The armature is the moving half of a 50 Hz magnet. It travels 3 mm to a fixed E core and takes the contact carrier along, against 10 N of springs.

Measure from its pole faces and centreline. The core's poles are 12 deep; the centre one is 9 high, the outer ones lie 13 to 18.5 above and below. The centre leg slides in a coil former's bore of 12.4 x 9.4. When closed, that former ends at 11.2, and a return spring round the leg, 16.8 outside, needs 3.8 more. When open, the armature rests on a rubber pad at 20.6. The carrier's tongue enters 6 mm from the front, on the centreline: it fills 17.1 to 19.7, is 3 high, and has 0.8 bevels toward the poles.

Peak flux is 0.142 mWb in the centre leg, half of it in each outer leg. Stay under 1.7 T.

Alternating flux would heat solid iron, so the armature is a stack of 24 stamped sheets of M400-50A, 0.5 mm each. Four 1.6 mm rivets hold it, and the pole faces are ground in one pass.

The legs repeat the core's poles. The spring sets the windows' depth at 15 mm, which leaves a yoke of 5.6.

The yoke is the tight place, because the tongue's slot and the rivets cut into it. The slot is 2.7 x 3.4 mm. Its bevelled nose follows the flux where it parts to both sides, and leaves 4 mm of iron to each window's corner. The rivet holes also leave 4 mm. With 95 % iron in the stack, that makes 0.071 mWb / (4 x 12 x 0.95 mm²) = 1.56 T.

The slot's rear wall, 0.9 mm thick, pushes the tongue. There is no play on that side and 0.1 mm at the nose.

The model, in build123d:

```python
"""Armature. Its pole faces lie at x = -1, so a length that the brief counts from them is x + 1; z counts from the centreline."""

from build123d import *

FIT = 0.1
PLAY = 0.2
SIDES = (1, -1)
STROKE = 3
END_X, LEG_X, TONGUE_W, TONGUE_H, TONGUE_BEVEL = 19.6, 16.1, 2.6, 3, 0.8
STACK = 12
CENTRE_LEG = 9
OUTER_LEG = (13, 18.5)
POLE_X = -4
YOKE_X = 14
BOBBIN_X = (-14.8, 7.2)
RIVET_X = (END_X - BOBBIN_X[0]) / 2
RIVET_D = 1.6
ARMATURE_RIVETS = [(RIVET_X, z) for z in (-16, -6, 6, 16)]


def patches(xs, width, z0, z1, sides=SIDES, mode=Mode.ADD):
    """Sketches a rectangle from z0 to z1 at each x, above and below the middle."""
    with Locations([(x, s * (z0 + z1) / 2) for x in xs for s in sides]):
        Rectangle(width, z1 - z0, mode=mode)


def band(x0, x1, height, mode=Mode.ADD):
    """Sketches a rectangle from x0 to x1 astride the middle."""
    with Locations(((x0 + x1) / 2, 0)):
        Rectangle(abs(x1 - x0), height, mode=mode)


def tongue_outline(nose, height, mode=Mode.ADD):
    """Sketches the carrier's tongue or its slot; the nose is bevelled where the centre leg's flux parts round it."""
    half = [(nose, height / 2 - TONGUE_BEVEL), (nose + TONGUE_BEVEL, height / 2), (LEG_X + TONGUE_W, height / 2)]
    Polygon([(x, -z) for x, z in half] + half[::-1], align=None, mode=mode)


def e_outline(back, yoke, face):
    """Sketches an E lamination."""
    band(back, face, 2 * OUTER_LEG[1])
    patches([(yoke + face) / 2], abs(face - yoke), CENTRE_LEG / 2, OUTER_LEG[0], mode=Mode.SUBTRACT)


stock = 0

with BuildPart() as armature:
    with BuildSketch(Plane.XZ):
        e_outline(END_X, YOKE_X, POLE_X + STROKE - stock)
        tongue_outline(LEG_X - FIT, TONGUE_H + 2 * PLAY, Mode.SUBTRACT)  # no play on the driving side
        with Locations(ARMATURE_RIVETS):
            Circle(RIVET_D / 2, mode=Mode.SUBTRACT)
    extrude(amount=STACK / 2, both=True)

result = armature.part
```
